Above a folding drone propeller, this part ties the upper ends of two blade pivots to the central hub. The pivots stand 37 mm apart. Each ends in a spigot 4.46 mm across and 2.3 mm tall above a 5.96 mm shoulder, with an M3 thread inside for a screw that must clamp this part hard on the shoulder. Two more M3 screws, 12 mm apart on the same line, pass through it and the hub into the motor. Each blade pulls outward with 640 N at full speed, shared with the hub below, and a 12 mm spring washer round each pivot pushes up with 35 N. It works outdoors in dry air, and 1,200 are wanted yearly.

The spigot is 2.3 mm tall, so the sheet has to be thicker than that or the screw would clamp the spigot instead. I use 2.5 mm, which leaves 0.2 mm.

The blank is a round-ended strip, 50 × 13 mm, laser-cut from 7075-T6 with its two 3.4 mm screw holes. The pivot holes are left out of the laser's path and reamed afterwards to 4.5 mm. They locate the spigots with 0.04 mm of play, and a tapered laser edge would not.

Beside a pivot hole there are (13 − 4.5) × 2.5 = 21 mm². Half the blade's pull gives 15 MPa there, and all of it 30. The 13 mm width also covers the spring washer. Tumbling removes the burrs.

The model, in CadQuery:

```python
"""Hub bar."""

import cadquery as cq

M3_CLEAR = 3.4
PIVOT_R = 18.5
HUB_W = 13
HUB_PCD = 12
BAR_T = 2.5
PIVOT_SPIGOT = 4.5

HUB_SCREWS = [(HUB_PCD / 2, 0), (-HUB_PCD / 2, 0)]
PIVOTS = [(PIVOT_R, 0), (-PIVOT_R, 0)]


result = (
    cq.Workplane("XY")
    .slot2D(2 * PIVOT_R + HUB_W, HUB_W)
    .pushPoints(HUB_SCREWS)
    .circle(M3_CLEAR / 2)
    .pushPoints(PIVOTS)
    .circle(PIVOT_SPIGOT / 2)
    .extrude(BAR_T)
)
```
